Two contact pockets of a mains socket must be shut before soft plastic is injected round them. Measure from the point midway between the pockets, in the plane of their mouths.

- Pocket axes are 19 mm apart. Each mouth is 13.2 mm across, with a flat 6.25 mm from its axis on the side facing the other, and is free to a depth of 3 mm. There the contact's base lies. Round each pocket is a tube, 15 mm across outside at the mouth.
- From each base a tail, 3.6 x 0.6 mm, bends up with a 1.8 mm inside radius and leaves 5.9 mm from the pocket's axis, toward the other pocket.
- Melt at 20 MPa must not enter.
- The contacts are backed as plug pins push on them.
- A 2.4 mm insulated earth core runs between the pockets, 5.3 mm to one side of the line that joins their axes, and must be kept from straying sideways.
- The soft neck behind should not become one thick lump. At the mouths it is 41 mm across, with a grip flat on each side of the line that joins the pockets' axes, 25.6 mm apart. From 5.5 mm behind the mouths it narrows, to 13 mm across at 16 mm.

100,000 sockets a year.

One PBT-GF30 V0 moulding shuts both pockets, so there is a single piece to press in. Each lid is 1.5 mm thick outside, with a plug that fills the mouth to 0.05 mm above the contact's base. Together they are 4.45 mm thick. As a simply supported disc that sees about 1.24 x 20 x 6.6² / 4.45² = 55 MPa; a bare 1.5 mm lid would see over 400 MPa and break.

The plugs are 0.04 mm a side too large for their seats, so they hold until the melt presses them home. Notches clear each tail by 0.05 mm and follow its 1.8 mm bend, which leaves the melt only a thin gap.

A link on one side joins the lids and hems in the earth core. Ribs about 1.2 mm thick rise up to 8.5 mm behind the mouths and break up the soft neck. Everything draws straight out of a two-plate mould.

CAD program (CadQuery, mm):

```python
"""Socket cap.

z = 0 is the socket's front; the pockets' mouths lie at z = 47.5, and z points back, away from the contacts.
The pockets' axes lie at y = 9.5 and -9.5, and the earth core passes on the +x side.
"""

from math import radians, sqrt, tan
import cadquery as cq

DRAFT = 0.6  # degrees
PRESS = 0.04  # interference a side, of the cap in the pockets
RECESS_DEPTH = 17.5
PIN_PITCH = 19
BULGE_SPAN = 51
NECK_R, NECK_Z, NECK_END, NECK_TAPER = 21, 28, 53, 1.5
FLAT_X, FLAT_Z = 13, 37
TAIL_Z = 63.5
INSERT_R = 20.5
FLOOR_T = 3.2
FLOOR_BACK = RECESS_DEPTH + FLOOR_T
POCKET_END = 44.5
TUBE_R = 7.8
SEAT_R, SEAT_DEPTH, CAP_T, LINK_W = 6.6, 3, 1.5, 3
RIM_Z = POCKET_END + SEAT_DEPTH
RIB_T, RIB_PITCH, RIB_GAP, RIB_END, SKIN = 1.8, 7.6, 6.4, 56, 2.7  # ribs core out the neck, under a skin of PVC
SPRING_T = 0.6
TAIL_Y = 5.9
TAIL_W = 3.6
TAIL_L = 9.5
TAIL_BEND = 1.8
TAIL_PLAY = 0.05


def slope(length, angle=DRAFT):
    return length * tan(radians(angle))


def cap_top():
    """The cap behind the pockets' rims; a link joins its two lids and hems the earth core in."""
    r = NECK_R - SKIN - slope(NECK_END - NECK_Z, NECK_TAPER)
    x, knee_z = FLAT_X - SKIN, FLAT_Z - SKIN / 2

    # four rows of ribs, the inner two with a gap in the middle
    ribs = (
        cq.Workplane("XY", origin=(0, 0, FLOOR_BACK))
        .rarray(1, 3 * RIB_PITCH, 1, 2)
        .rect(2 * INSERT_R, RIB_T)
        .rarray(INSERT_R + RIB_GAP / 2, RIB_PITCH, 2, 2)
        .rect(INSERT_R - RIB_GAP / 2, RIB_T)
        .extrude(RIB_END - FLOOR_BACK, taper=DRAFT)
    )
    neck = (
        cq.Workplane("XZ")
        .polyline([(0, RIM_Z), (r, RIM_Z), (r, NECK_END - SKIN), (x, RIB_END), (0, RIB_END)])
        .close()
        .revolve(360, (0, 0, 0), (0, 1, 0))
    )
    # between the two grip flats
    grip = (
        cq.Workplane("XZ")
        .polyline([(-x, knee_z), (x, knee_z), (x - 0.5, TAIL_Z), (0.5 - x, TAIL_Z)])
        .close()
        .extrude(BULGE_SPAN, both=True)
    )
    # a lid on each contact's tube
    lids = (
        cq.Workplane("XY", origin=(0, 0, RIM_Z))
        .rarray(1, PIN_PITCH, 1, 2)
        .circle(TUBE_R - slope(RIM_Z - FLOOR_BACK))
        .extrude(CAP_T, taper=DRAFT)
    )
    edge = x - 0.5 * (RIM_Z - knee_z) / (TAIL_Z - knee_z)
    link = cq.Workplane("XY", origin=(edge - LINK_W / 2, 0, RIM_Z)).box(
        LINK_W, RIB_PITCH, CAP_T, centered=(True, True, False)
    )
    return ribs.intersect(neck).intersect(grip).union(lids).union(link)


def plugs():
    """Fill the pockets' mouths, flat where the contacts' tails rise."""
    r = SEAT_R + PRESS
    flat = TAIL_Y + SPRING_T / 2 + TAIL_PLAY + PRESS
    half = sqrt(r**2 - flat**2)
    return (
        cq.Workplane("XY", origin=(0, PIN_PITCH / 2, RIM_Z))
        .moveTo(-half, -flat)
        .lineTo(half, -flat)
        .threePointArc((0, r), (-half, -flat))
        .close()
        .extrude(TAIL_PLAY - SEAT_DEPTH)
        .faces("<Z")
        .edges()
        .chamfer(0.3)
        .mirror("XZ", union=True)
    )


def make_socket_cap():  # shuts both pockets, close round the tails; the melt presses it home
    # notches, which follow the tails' bends
    notches = cq.Workplane("XY", origin=(0, 0, POCKET_END)).box(
        TAIL_W + 2 * TAIL_PLAY,
        PIN_PITCH - 2 * TAIL_Y + SPRING_T + 2 * TAIL_PLAY,
        TAIL_L,
        centered=(True, True, False),
    )
    return (
        cap_top()
        .union(plugs())
        .cut(notches)
        .edges("|X")
        .edges("<Z")
        .filter(lambda e: e.Length() > TAIL_W)
        .fillet(TAIL_BEND)
    )


result = make_socket_cap()
```
